A cart's telescopic handle is locked by sprung pins inside its hollow crossbars, and this part joins one such pin to its spring and to the finger trigger that draws it back by 10 mm. Measured outward from the handle's middle along a 13 mm bore, an 11 mm coil spring ends at 25 mm and pushes with 10 N, or 22 N when both triggers are pinched; a 4 mm cross pin from the trigger passes at 38 mm; and a 6 mm stainless latch pin, hardened in one crossbar and unhardened in the other, starts at 49 mm and points outward. It slides by hand in rain and dust without grease, and with four to a cart, 160 are made a year.

Three things meet on one axis, and the piece must never seize in a steel tube. Brass slides dry on steel, doesn't rust and turns quickly, so it is a plain bar part: 12.5 mm in diameter, with 0.25 mm of clearance a side for dust and coating.

It is 38 mm long, three times its diameter, so a pull on one side of the trigger doesn't jam it. The inner end is a flat face for the spring. The outer end has a 5.97 mm bore, 16 mm deep, in which the 6 mm latch pin is pressed 14 mm; the last 2 mm is left for the drill's end. A pull of 22 N is nothing for that fit.

The trigger's pin goes through a 3.97 mm cross hole, 13 mm from the spring end, also a press fit. About 7 mm of solid brass remains between the two holes. Both ends have 0.5 mm chamfers.

The model, in FreeCAD:

```python
"""Latch plunger; origin on its spring end, 25 mm from the handle's middle, with z pointing outward."""

import FreeCAD as App
import Part
from FreeCAD import Vector

DOWEL_FIT = 0.03  # reamed so much under a pressed dowel
LATCH_PIN = 6
PLUNGER_D, PLUNGER_Y, PLUNGER_L, PLUNGER_SEAT, TRIGGER_PIN_Y = 12.5, 25, 38, 14, 38
X, Z = Vector(1, 0, 0), Vector(0, 0, 1)


def barrel(d, z0, z1, edge=0.5):
    """Cylinder about z with chamfered ends."""
    body = Part.makeCylinder(d / 2, z1 - z0, Vector(0, 0, z0))
    rims = [e for e in body.Edges if isinstance(e.Curve, Part.Circle)]
    return body.makeChamfer(edge, rims)


plunger = barrel(PLUNGER_D, 0, PLUNGER_L)

pin_depth = PLUNGER_SEAT + 2
latch_pin_hole = Part.makeCylinder((LATCH_PIN - DOWEL_FIT) / 2, pin_depth, Vector(0, 0, PLUNGER_L - pin_depth), Z)
trigger_pin_hole = Part.makeCylinder((4 - DOWEL_FIT) / 2, 2 * PLUNGER_D, Vector(-PLUNGER_D, 0, TRIGGER_PIN_Y - PLUNGER_Y), X)

result = plunger.cut(latch_pin_hole).cut(trigger_pin_hole)
Part.show(result)
```
